- Upper shell of an outdoor sweeping robot; keeps rain and sun off battery and electronics. 100 a year.
- Datum: ground under the middle of the axle; x forward, z up. All in mm.
- Lower edge: follows the tub's with a 1.2 gap, at z 240 at the tail (x −234), 235 between the wheels (half-width 195) and 196 at the nose (x 412); half-width 230 at x 300.
- Clear the battery straps: z 279 over x ±66, y ±119, with the bends at y ±119 rounded 4 outside.
- Level seats at z 296: stop switch at x 117 (22.3 hole, two 3 mm pegs at y ±15.5); antenna at x −70 (6 mm lead outlet, three M4 on a 66 circle).
- Four 21 mm camera barrels, near (352, ±220, 217) and (−223, ±118, 270).
- Front window, 148 wide with its top at z 221, needs 2 all round.
- A support underneath takes a 300 N foot on the stop.

A shell some 650 mm long, at 100 a year, doesn't pay for an injection mould. It is thermoformed from 4 mm ASA, which stands sunlight, and comes out about 3 mm thick.

Forming needs walls that release, so the sides lean inward by about 4° or more from the edge up. Above them the flanks slope at about 27° between the wheels and shed water. They meet a flat top at 296 mm, which seats stop switch and antenna and clears the straps by 14 mm under the flat, and by at least 2 mm at their corners under the slope.

The router trims the edge and cuts the window opening, 2 mm larger than the pane all round. The round holes are drilled in a jig: 22.3 mm for the switch, 3.4 for its pegs, 9 for the antenna lead, 4.5 for its screws and 21.1 for the camera barrels. No fastening is formed into the sheet, because its thickness varies with the stretch.

CAD program (build123d, mm):

```python
"""Cover."""

import functools
import math
from build123d import *

SIDES = (-1, 1)  # right, left; the left side is the mirror of the right
WALL = 3  # formed from 4 mm sheet
TOP_Z = 296
SEAM_GAP = 1.2
SEAM = [(412, 0, 196), (411, 55, 196), (404, 134, 196), (389, 193, 196), (362, 227, 196), (300, 231, 196), (225, 229, 196), (152, 225, 197), (100, 215, 210),
        (55, 202, 225), (10, 195, 234), (-30, 195, 235), (-110, 195, 238), (-150, 195, 239), (-232, 190, 240), (-234, 150, 240), (-234, 70, 240), (-234, 0, 240)]
COVER = [
    ((409.5, 0, 233), 3, (399, 0, 256), (352, 0, 268), 14, (166, 0)),
    ((408.5, 55, 232), 3, (398, 52, 255), (352, 30, 267), 14, (166, 10)),
    ((401, 132, 214), 6, (394, 122, 250), (348, 56, 264), 14, (164, 20)),
    ((386, 190, 217), 4, (372, 168, 248), (335, 72, 264), 14, (160, 28)),
    ((358, 222, 223), 3, (338, 178, 251), (312, 77, 271), 10, (153, 33)),
    ((300, 226, 225), 3, (288, 165, 255), (276, 80, 278), 6, (142, 36)),
    ((225, 224, 227), 3, (224, 160, 262), (222, 84, 284), 4, (126, 39)),
    ((152, 221, 230), 3, (156, 158, 266), (160, 87, 289), 3, (104, 42)),
    ((100, 211, 237), 3, (102, 153, 267), (104, 92, 292), 3, (76, 48)),
    ((55, 200, 243), 3, (55, 149, 270), (55, 97, 295), 3, (45, 58)),
    ((10, 193, 249), 3, (10, 147, 272.5), (10, 101, 296), 3, (10, 70)),
    ((-30, 193, 249), 3, (-30, 147, 272.5), (-30, 101, 296), 3, (-30, 70)),
    ((-110, 193, 249), 3, (-110, 147, 272.5), (-110, 101, 296), 3, (-110, 70)),
    ((-150, 193, 249), 3, (-150, 147, 272.5), (-150, 101, 296), 3, (-140, 70)),
    ((-230, 188, 254), 3, (-217, 146, 276), (-205, 103, 296), 3, (-180, 70)),
    ((-232, 148, 254), 4, (-222, 112, 276), (-208, 76, 296), 4, (-182, 50)),
    ((-232, 70, 254), 4, (-222, 54, 276), (-208, 38, 296), 4, (-182, 25)),
    ((-232, 0, 254), 4, (-222, 0, 276), (-208, 0, 296), 4, (-182, 0))]
TUB = [
    ((407, 0, 169), 5, (362, 0, 144), 6),
    ((405, 55, 169), 5, (362, 55, 144), 6),
    ((393, 129, 162), 5, (362, 125, 144), 6),
    ((378, 185, 155), 5, (360, 174, 144), 6),
    ((354, 216, 154), 5, (344, 204, 144), 6),
    ((298, 220, 154), 5, (296, 209, 144), 6),
    ((225, 219, 154), 5, (225, 209, 144), 6),
    ((158, 216, 154), 5, (162, 204, 144), 6),
    ((104, 208, 173), 5, (108, 197, 163), 6),
    ((56, 196, 186), 5, (58, 187, 176), 6),
    ((10, 190, 186), 5, (14, 183, 176), 5),
    ((-30, 190, 186), 5, (-30, 183, 176), 5),
    ((-110, 190, 186), 5, (-110, 183, 176), 5),
    ((-150, 190, 186), 5, (-150, 183, 176), 5),
    ((-225, 184, 186), 5, (-217, 177, 176), 5),
    ((-227, 146, 186), 5, (-219, 142, 176), 5),
    ((-227, 70, 186), 5, (-219, 70, 176), 5),
    ((-227, 0, 186), 5, (-219, 0, 176), 5)]
RAMP = (7, 9)  # the stations between which the tub's floor rises, from the nose back
BAND_X = -70
RADOME_PCD = 66
COAX_HOLE = 9
STOP_X = 117
STOP_HOLE = 22.3
PLINTH_PEGS = [(0, -15.5), (0, 15.5)]
WINDOW_X = 412
WINDOW_HALF = 74
WINDOW_LOW = 179
WINDOW_HIGH = 221
WINDOW_TAB = (29, 2.5)
WINDOW_GAP = 2
HOUSING_X = 372
LENSES = {"nose": ((352, 220, 217), 68, 12, 0.2), "tail": ((-223, 118, 270), 177, 15, 4.2)}
BEZEL_D = 21
CLEARANCE = {3: 3.4, 4: 4.5, 5: 5.5, 6: 6.6}
CUT = Mode.SUBTRACT


def toward(a, b, run):
    return a + (b - a).normalized() * run


def both_sides(half):
    """The stations all round, from those of the left half."""
    return half + [[Vector(p.X, -p.Y, p.Z) for p in rib] for rib in half[-2:0:-1]]


def cover_net():
    """For each station the section from the seam to the flat top: points on the skin, with a control point between each two."""
    half = []
    for seam, (shoulder, r1, belly, crease, r2, top) in zip(SEAM, COVER):
        rim, p, m, q, top = Vector(seam) + (0, 0, SEAM_GAP / 2), Vector(shoulder), Vector(belly), Vector(crease), Vector(*top, TOP_Z)
        crown = Vector((q.X + top.X) / 2, (q.Y + top.Y) / 2, TOP_Z)
        a = toward(p, rim, r1)
        half.append([rim, (rim + a) / 2, a, p, toward(p, m, r1), m, toward(q, m, r2), q, toward(q, crown, r2), crown, top])
    return both_sides(half)


def tub_net():
    """The same from the seam down to the floor."""
    half = []
    for seam, (chine, r1, edge, r2) in zip(SEAM, TUB):
        rim, p, q = Vector(seam) - (0, 0, SEAM_GAP / 2), Vector(chine), Vector(edge)
        a, b, c = toward(p, rim, r1), toward(p, q, r1), toward(q, p, r2)
        half.append([rim, (rim + a) / 2, a, p, b, (b + c) / 2, c, q, toward(q, Vector(q.X - (p.X - q.X) * (abs(q.X) > 200), q.Y - (p.Y - q.Y), q.Z), r2)])
    return both_sides(half)


def mitre(a, b):
    return (a + b) / (1 + a.dot(b))


def moved_in(net, depth, up):
    """The net of the surface that lies depth inside; its rim keeps its height. up: 1 for the cover, -1 for the tub."""
    count, last = len(net), len(net[0]) - 1

    def normal(j, i):  # halfway between two stations
        a, b = net[j % count], net[(j + 1) % count]
        across = a[min(i + 1, last)] + b[min(i + 1, last)] - a[max(i - 1, 0)] - b[max(i - 1, 0)]
        return ((b[i] - a[i]).cross(across) * up).normalized()

    def outward(j, i):  # a control point moves further than the skin, since the curve passes inside it
        a, b = (mitre(normal(k, i - 1), normal(k, i + 1)) if i % 2 else normal(k, i) for k in (j - 1, j))
        way = mitre(a.normalized(), b.normalized())
        return way * (b.length / way.length ** 0.25)

    out = []
    for j, rib in enumerate(net):
        ways = [outward(j, i) for i in range(last + 1)]
        down = rib[1] - rib[0]
        ways[0] -= down * (ways[0].Z / down.Z)
        moved = [p - way * depth for p, way in zip(rib, ways)]
        if not RAMP[0] <= min(j, count - j) <= RAMP[1] or up > 0:
            moved[last] = Vector(moved[last].X, moved[last].Y, rib[last].Z - up * depth)
        elif min(j, count - j) in RAMP:
            moved[last] = Vector(moved[last].X, moved[last].Y, rib[last].Z + depth)
        moved[1] = (moved[0] + moved[2]) / 2
        out.append(moved)
    return out


def span(net, j, i):
    """The three control points of line i at station j."""
    before, here, after = (net[k % len(net)][i] for k in (j - 1, j, j + 1))
    return [(before + here) / 2, here, (here + after) / 2]


def patches(net, step=2):
    """Lofts the sections of a net from station to station; the patches meet without a kink."""
    return [Face.make_bezier_surface([span(net, j, k) for k in range(i, i + step + 1)]) for j in range(len(net)) for i in range(0, len(net[0]) - 1, step)]


def level(net, stations):
    edges = [Edge.make_bezier(*span(net, j, -1)) for j in stations]
    return Face(Wire(edges if len(edges) == len(net) else [*edges, Edge.make_line(edges[-1] @ 1, edges[0] @ 0)]))


def skin(net, up):
    """All faces of cover (up = 1) or tub (-1): the sides, and the flat top or the two floors with the ramp between them."""
    if up > 0:
        return [*patches(net), level(net, range(len(net)))]
    ramp = [Face.make_bezier_surface([span(net, j, -1), span(net, -j, -1)[::-1]]) for j in range(RAMP[0], RAMP[1] + 1)]
    return [*patches(net), *ramp, level(net, range(1 - RAMP[0], RAMP[0])), level(net, range(RAMP[1] + 1, len(net) - RAMP[1]))]


@functools.cache
def net_at(up, depth):
    net = cover_net() if up > 0 else tub_net()
    return moved_in(net, depth, up) if depth else net


@functools.cache
def wall(up, outer=0, inner=WALL):
    """The wall of cover or tub between two depths under the skin."""
    a, b = net_at(up, outer), net_at(up, inner)
    return Solid(Shell([*skin(a, up), *skin(b, up), *patches([[p[0], q[0]] for p, q in zip(a, b)], 1)]))


def hit(up, depth, start, way):
    """The plane that touches the skin, depth inside, where a line first meets it; its z points squarely out of the skin."""
    point, normal = min(wall(up, depth, depth + 1).find_intersection_points(Axis(start, way)), key=lambda found: (found[0] - Vector(start)).length)
    return Plane(point, x_dir=Vector(0, 0, 1).cross(normal), z_dir=normal)


def around(pcd, count, start=0.0):
    return [(pcd / 2 * math.cos(a), pcd / 2 * math.sin(a)) for a in (math.radians(start + 360 * k / count) for k in range(count))]


@functools.cache
def window_outline(grow=0.0):
    """The front window as seen from ahead, in (y, z)."""
    half, (tab, rise) = WINDOW_HALF, WINDOW_TAB
    with BuildSketch() as sketch:
        with BuildLine():
            Polyline((half, WINDOW_HIGH - 5), (half, WINDOW_LOW), (tab + 6, WINDOW_LOW), (tab, WINDOW_LOW + rise), (-tab, WINDOW_LOW + rise), (-tab - 6, WINDOW_LOW), (-half, WINDOW_LOW), (-half, WINDOW_HIGH - 5))
            ThreePointArc((-half, WINDOW_HIGH - 5), (0, WINDOW_HIGH), (half, WINDOW_HIGH - 5))
        make_face()
        fillet(sketch.vertices().filter_by(lambda v: abs(v.X) < half - 1), 5)
        fillet(sketch.vertices().group_by(Axis.Y)[-1], 19)
        fillet(sketch.vertices().filter_by(lambda v: abs(v.X) > half - 0.01 and v.Y < WINDOW_LOW + 1), 13)
        if grow:
            offset(amount=grow)
    return sketch.sketch.face()


def forward(face, start=HOUSING_X - 10, end=WINDOW_X + 10):
    """A (y, z) outline drawn out along x."""
    return Solid.extrude(Plane.YZ.offset(start) * face, (end - start, 0, 0))


@functools.cache
def lens_place(end, side):
    """z points out of the corner camera; the origin lies under the bezel's rim."""
    (x, y, z), turn, rise, proud = LENSES[end]
    turn, rise = math.radians(turn), math.radians(rise)
    way = Vector(math.cos(turn) * math.cos(rise), side * math.sin(turn) * math.cos(rise), math.sin(rise))
    return Plane(hit(1, 0, Vector(x, side * y, z) + way * 50, -way).origin + way * proud, x_dir=Vector(0, 0, 1).cross(way), z_dir=way)


def lens_places():
    return [lens_place(end, side) for end in LENSES for side in SIDES]


def cover_holes():
    """Where, which way and how wide."""
    top = [((STOP_X, 0), STOP_HOLE), *(((STOP_X + x, y), CLEARANCE[3]) for x, y in PLINTH_PEGS), ((BAND_X, 0), COAX_HOLE), *(((BAND_X + x, y), CLEARANCE[4]) for x, y in around(RADOME_PCD, 3))]
    return [(Vector(*at, TOP_Z), Vector(0, 0, -1), d) for at, d in top] + [(p.origin, -p.z_dir, BEZEL_D + 0.1) for p in lens_places()]


def drills(holes, deep):
    return [Solid.make_cylinder(d / 2, deep + 2, Plane(at - way * 2, z_dir=way)) for at, way, d in holes]


with BuildPart() as cover:
    add(wall(1))
    add([forward(window_outline(WINDOW_GAP)), *drills(cover_holes(), 16)], mode=CUT)

result = cover.part
```
